For a hand tailstock on a CNC router table, 500 a year, we need the body that guides the quill. The axis is 65 mm above the table; lengths run back from the nose.

The quill is 25.97 mm across and reaches from -1 to 107.5 when wound in; it slides 30 mm forward. A cap with an M30 x 1.5 thread enters from behind, from 117 to 110, and seats at 120. Two 17.94 mm clamp plugs cross the quill at 25, one from each side, with their axis 16.5 mm above the quill's; the outer faces are 51 apart. An M8 dog screw at 56 comes up from below: 10 mm hexagon head, 16 mm under it, with its tip 54.2 mm above the table, in a keyway along the quill's underside whose floor is at 55.

The table has M8 T-slots 90 mm apart, parallel to the axis. Rough use pushes the quill with 2.6 kN. People carry the unit, so weight counts; dust is normal.

Weight and a constant section point to an extruded 6061-T6 profile, sawn at 120 mm, bored and anodised. The head is 50 mm square, on a 42 mm web and feet 100 wide by 12.5 thick.

The quill slides directly in a 26 mm bore with 12 mm of wall beside it, so no sleeve is needed. The M30 thread behind still has 10 mm. The 18 mm cross bore cuts 5.5 mm into the quill's bore, which lets the plugs reach the quill; above it only 1.5 mm of wall is left, so the plugs' upward push has to go into the thicker metal on either side, which is to be tested.

From below, a 20 mm hole goes up to 38.2, where the dog screw's head seats. 

Each foot has three open 9 mm slots; 13 mm bolt heads overhang its edge by 1.5 mm. Against the 2.6 kN push, two M8 bolts at 16 kN with friction of 0.15 hold 4.8 kN. Each needs a hard washer under its head, 23 mm across and 4 mm thick: beside the slot a bare head bears on only about 20 mm², where 16 kN makes 780 MPa, and 6061-T6 yields at about 275. The washer brings it down to about 100 MPa.

CAD program (CadQuery, mm):

```python
"""Tailstock body."""

import cadquery as cq

CENTRE = 65  # height of the quill's axis over the table
BREAK = 0.3  # milled edges that a hand meets
PROFILE_R = 0.8  # corners of the aluminium profile
CLEAR = {3: 3.4, 4: 4.5, 5: 5.5, 6: 6.6, 8: 9}
TABLE_SLOT_W = CLEAR[8]  # for M8 table bolts, ISO 273 medium
FINE_PITCH = 1.5
TAIL_L, TAIL_H, TAIL_W, TAIL_WEB_W = 120, 92, 50, 42
TAIL_FOOT_W, TAIL_FOOT_T = 100, 12.5
TAIL_SLOT_PITCH, TAIL_SLOT_Y = 40, 30
QUILL_D = 26
DOG_X, DOG_ACCESS_D, KEYWAY_DEPTH, DOG_GAP = 56, 20, 3, 0.8
DOG_THREAD = 8
DOG_SCREW_L = 16
CLAMP_D = 18
CLAMP_X = 25
CLAMP_Z = 81.5
CLAMP_CHAMFER = 0.4
REAR_CAP_THREAD = 30
TAIL_SLOTS = [TAIL_L / 2 + k * TAIL_SLOT_PITCH for k in (-1, 0, 1)]
TAPPED = {"cap": 9, "ring gear": 7.5, "motor": 11, "cup": 9.5, "nose": 13, "cover": 9, "pin": 8, "rear cap": 12}  # depths of thread
TAIL_PROFILE = [(TAIL_FOOT_W / 2, 0), (TAIL_FOOT_W / 2, TAIL_FOOT_T), (TAIL_WEB_W / 2, TAIL_FOOT_T), (TAIL_WEB_W / 2, TAIL_H - TAIL_W), (TAIL_W / 2, TAIL_H - TAIL_W), (TAIL_W / 2, TAIL_H)]


def profile_bar(half, length):
    """A whole aluminium profile from its half, with rounded corners."""
    return (
        cq.Workplane("YZ")
        .polyline([*half, *[(-y, z) for y, z in reversed(half)]])
        .close()
        .extrude(length)
        .edges("|X and (not <Z)")
        .fillet(PROFILE_R)
    )


def foot_slots(places, y, width=TABLE_SLOT_W, z=0):
    return (
        cq.Workplane("XY", origin=(0, 0, z))
        .pushPoints([(x, side * (y + 20)) for x in places for side in (-1, 1)])
        .slot2D(40 + width, width, 90)
    )


DOG_SEAT_Z = CENTRE - QUILL_D / 2 + KEYWAY_DEPTH - DOG_GAP - DOG_SCREW_L

# Broken edges: both ends, the base, and the slots' tops, undersides and mouths
body = profile_bar(TAIL_PROFILE, TAIL_L).edges("<X or >X or (|X and <Z)").chamfer(BREAK)
body = (
    body.cut(foot_slots(TAIL_SLOTS, TAIL_SLOT_Y).extrude(TAIL_FOOT_T + 1))
    .cut(foot_slots(TAIL_SLOTS, TAIL_SLOT_Y, z=TAIL_FOOT_T - BREAK).extrude(BREAK, taper=-45))
    .cut(foot_slots(TAIL_SLOTS, TAIL_SLOT_Y, width=TABLE_SLOT_W + 2 * BREAK).extrude(BREAK, taper=45))
)
mouths = (
    cq.Workplane("XY")
    .pushPoints([(x, side * TAIL_FOOT_W / 2) for x in TAIL_SLOTS for side in (-1, 1)])
    .polygon(4, TABLE_SLOT_W + 2 * BREAK)
    .extrude(TAIL_FOOT_T)
)
body = body.cut(mouths)

body = body.cut(cq.Workplane("YZ", origin=(0, 0, CENTRE)).circle(QUILL_D / 2).extrude(TAIL_L))
rear = cq.Workplane("YZ", origin=(TAIL_L, 0, CENTRE))  # M30 x 1.5 for the rear cap
body = body.cut(rear.circle(REAR_CAP_THREAD / 2).extrude(-TAPPED["rear cap"]))
body = body.cut(
    cq.Workplane("YZ", origin=(TAIL_L, 0, CENTRE))
    .circle((REAR_CAP_THREAD - FINE_PITCH) / 2)
    .extrude(-(TAPPED["rear cap"] + 3 * FINE_PITCH))
)

# The clamp's bore, countersunk from both sides
for plane, y in (("XZ", -TAIL_W / 2), ("ZX", TAIL_W / 2)):
    body = body.copyWorkplane(cq.Workplane(plane, origin=(CLAMP_X, y, CLAMP_Z))).cskHole(
        CLAMP_D, CLAMP_D + 2 * CLAMP_CHAMFER, 90, depth=TAIL_W
    )

# the dog screw goes in from below
below = cq.Workplane(cq.Plane(origin=(DOG_X, 0, 0), xDir=(1, 0, 0), normal=(0, 0, -1)))
body = body.copyWorkplane(below).cskHole(DOG_ACCESS_D, DOG_ACCESS_D + 2 * BREAK, 90, depth=DOG_SEAT_Z)
body = body.cut(cq.Workplane("XY", origin=(DOG_X, 0, 0)).circle(DOG_THREAD / 2).extrude(CENTRE))

result = body
```
